- Purpose: sets how deeply a pair of mitre gears meshes in a robot's wrist. One sits on each gear's shaft.
- Datum: the point where the two shaft axes cross.
- Shaft: Ø10 mm.
- Gear: its flat back stands at 30 mm, nominally.
- Bearing: the inner ring's face stands at 32 mm and is Ø13.8 across. The outer ring begins just beyond and must not be touched, since the shim turns with the shaft.
- Backlash wanted: 0.1 mm. The castings and gears scatter, so the position is corrected at assembly.
- Axial thrust: under 100 N, with grease all round.
- Yearly need: 800.

The gap is 2 mm, so that is the nominal thickness, and the fitter needs it changed by hundredths. A solid ring ground to measure does this better than a stack of thin foils, which squash and trap grease.

The outside is Ø13.6. That rests on nearly the whole face of the inner ring and keeps clear of the outer one. The bore is Ø10.1, loose enough to slip over the shaft by hand. The bearing area is about 65 mm², so 100 N presses it with 1.5 MPa and it needs no hardening.

C45 steel turns cleanly and grinds flat. The ring is parted off bar a little thick, then ground on its faces to the size measured for that gear.

The model, in FreeCAD:

```python
"""Bevel shim."""

import FreeCAD as App
import Part
from FreeCAD import Vector

CARTRIDGE_NOSE = 32

MITRE_BACK = 30
SHAFT_D = 10
SHIM_R = 6.8

thickness = CARTRIDGE_NOSE - MITRE_BACK
base = Vector(0, 0, MITRE_BACK)

shim = Part.makeCylinder(SHIM_R, thickness, base)
bore = Part.makeCylinder(SHAFT_D / 2 + 0.05, thickness, base)

result = shim.cut(bore)
Part.show(result)
```
